- Ties the left and right corner brackets of a spraying drone's frame; one at the nose, one at the tail, the same part.
- Datum: mid-length, mid-height, back plane; y points away from the aircraft's middle, toward the nose or the tail.
- Brackets: lands 59.5 mm apart in height, from x = ±125 to ±160, y up to 28. Above and below they have M5 screws at x = ±132, ±142.5 and ±153, y = 21.5, and an 8 mm dowel at x = ±142.5, y = 10.5.
- Covers and connector: M4 at y = 15; on top at x = ±55 and ±116, underneath at ±108.
- A radio unit, 70 × 40 × 21 mm, sits at y = 2.5 with M4 screws at x = ±41, mid-height.
- Bending at full thrust: 480 N × 0.67 m = 322 N m, in the vertical plane.
- 60,000 a year.

Bending is vertical, so the metal belongs at top and bottom. A channel does that and leaves a bay for the radio unit. It is extruded in 6061-T6, 60 mm high and 28 mm deep, with a 2.5 mm web and 5.5 mm flanges that are thick enough to tap.

The section with the dowel and screw holes is the weakest, at about 4,680 mm³. Even the whole 322 N m gives only 69 MPa there. As a couple over the height it is 5.4 kN a flange, which the dowel can carry in shear at 108 MPa.

An extrusion's height varies too much for a close fit, so the last 37 mm of each end is milled to 59.4 mm, leaving 0.1 mm of play in the brackets. A raised land behind the web gives the radio's M4 screws 5 mm of metal. All holes are drilled in one pattern, so nose and tail share the part.

The part in FreeCAD (millimetres):

```python
"""Cross beam."""

import FreeCAD as App
import Part
from FreeCAD import Vector

BOTH = (1, -1)
DOWEL_D = 8
CROSS_L, CROSS_H, CROSS_W, CROSS_WEB, CROSS_FLANGE = 320, 60, 28, 2.5, 5.5
CROSS_SCREW_Y, CROSS_LAND = 15, (10, 2.5)
CUP_SCREWS, CUP_SCREW_Y, CUP_DOWEL = (132, 142.5, 153), 21.5, (142.5, 10.5)
CROSS_END_H = 59.4
CROSS_END_X = 123
LAND_MILL = 16
TRAY_SCREW_X, COVER_SCREW_X = 108, 116
MODULE_SCREW = 41
PLUG_SCREW = 55
Y, Z = Vector(0, 1, 0), Vector(0, 0, 1)


def grid(width, depth):
    return [(i * width / 2, j * depth / 2) for i in BOTH for j in BOTH]


def slot(length, width):
    """A slot along x, in the XZ plane."""
    x, r = length / 2, width / 2
    a, b, c, d = Vector(-x, 0, -r), Vector(x, 0, -r), Vector(x, 0, r), Vector(-x, 0, r)
    curves = [Part.LineSegment(a, b), Part.Arc(b, Vector(x + r, 0, 0), c),
              Part.LineSegment(c, d), Part.Arc(d, Vector(-x - r, 0, 0), a)]
    return Part.Face(Part.Wire([curve.toShape() for curve in curves]))


def cross_section():
    """A channel, with a land behind its web for the modules' screws."""
    top, under, land, back = CROSS_H / 2, CROSS_H / 2 - CROSS_FLANGE, CROSS_LAND[0] / 2, -CROSS_LAND[1]
    half = [(CROSS_WEB, under), (CROSS_W, under), (CROSS_W, top), (0, top), (0, land + 2), (back, land)]
    points = [Vector(-CROSS_L / 2, y, z) for y, z in [*half, *[(y, -z) for y, z in reversed(half)]]]
    return Part.Face(Part.makePolygon([*points, points[0]]))


def cross_beam_holes():
    """One pattern serves both ends of the aircraft."""
    def flange(x, y, up, d):
        return Part.makeCylinder(d / 2, 10, Vector(x, y, up * CROSS_H / 2), Z * -up)

    return [*[flange(k * x, CUP_SCREW_Y, up, 5) for k in BOTH for up in BOTH for x in CUP_SCREWS],
            *[flange(k * CUP_DOWEL[0], CUP_DOWEL[1], up, DOWEL_D) for k in BOTH for up in BOTH],
            *[flange(k * x, CROSS_SCREW_Y, up, 4) for k in BOTH for x, up in ((TRAY_SCREW_X, -1), (COVER_SCREW_X, 1), (PLUG_SCREW, 1))],
            *[Part.makeCylinder(2, 9, Vector(k * MODULE_SCREW, -CROSS_LAND[1], 0), Y) for k in BOTH]]


part = cross_section().extrude(Vector(CROSS_L, 0, 0))
part = part.makeFillet(1, [e for e in part.Edges if e.Length > CROSS_L - 1])

mill = slot(CROSS_L - 2 * CROSS_END_X, LAND_MILL).extrude(Y * CROSS_W)
part = part.cut([mill.translated(Vector(x, 0, z)) for x, z in grid(CROSS_L, CROSS_END_H + LAND_MILL)])
part = part.cut(cross_beam_holes())

result = part
Part.show(result)
```
